Between a motor's encoder socket and its cast cover there must be a seal against dust and water jets. Positions are from the socket's centre.

- Socket's face: 17 x 20 mm, corners R3.5; the cover's is 0.1 mm smaller all round.
- The socket's neck passes through, 4.2 x 16.2 mm with R1 corners, into a cover window of 4.8 x 16.8 mm.
- Two M2 screws at (5, 6.7) and (-5, -6.7). Round each, a metal boss 3.4 mm wide holds the faces 0.8 mm apart.
- The two screws lie on one diagonal only, so the other two corners have no clamping of their own.
- Up to 90 °C, some oil mist.
- 50,000 a year.

With only two screws, a stiff seal would lift the socket's free corners, so I choose soft nitrile. The sheet is 1 mm thick and the bosses stop it at 0.8 mm, a 20% squeeze however hard the screws are tightened. A flat outline with three openings is cut from sheet with a machined punch and die. A steel-rule die is good to about 0.25 mm only, more than the 0.1 mm left round the neck and the bosses.

The outline is 16.4 x 19.4 mm, 0.3 mm inside the socket all round. The middle opening leaves 0.1 mm round the neck, which therefore places the gasket during assembly. The boss holes are 3.6 mm wide, so no rubber is caught on top of the bosses.

The narrowest web, between a boss hole and the middle opening, is 1 mm, of which about 0.8 mm bears on the cover. That is the place to watch in the water test.

The model, in CadQuery:

```python
"""Socket gasket."""

import cadquery as cq

LEAD_IN, MOULD_PLAY = 0.3, 0.1
SOCKET_W = 17
SOCKET_L = 20
SOCKET_R = 3.5
SOCKET_SEAL_T = 1
SOCKET_BOSS_D = 3.4
SOCKET_SCREW = (5, 6.7)  # one screw; the other is diagonally opposite
NECK_W = 4.2
NECK_L = 16.2
SOCKET_SCREWS = [(s * SOCKET_SCREW[0], s * SOCKET_SCREW[1]) for s in (1, -1)]

neck = (
    cq.Workplane("XY")
    .rect(NECK_W + 2 * MOULD_PLAY, NECK_L + 2 * MOULD_PLAY)
    .extrude(SOCKET_SEAL_T)
    .edges("|Z")
    .fillet(1 + MOULD_PLAY)
)

gasket = (
    cq.Workplane("XY")
    .rect(SOCKET_W - 2 * LEAD_IN, SOCKET_L - 2 * LEAD_IN)
    .extrude(SOCKET_SEAL_T)
    .edges("|Z")
    .fillet(SOCKET_R - LEAD_IN)
    .cut(neck)
)

bosses = (
    cq.Workplane("XY")
    .pushPoints(SOCKET_SCREWS)
    .circle(SOCKET_BOSS_D / 2 + MOULD_PLAY)
    .extrude(SOCKET_SEAL_T)
)

result = gasket.cut(bosses)
```
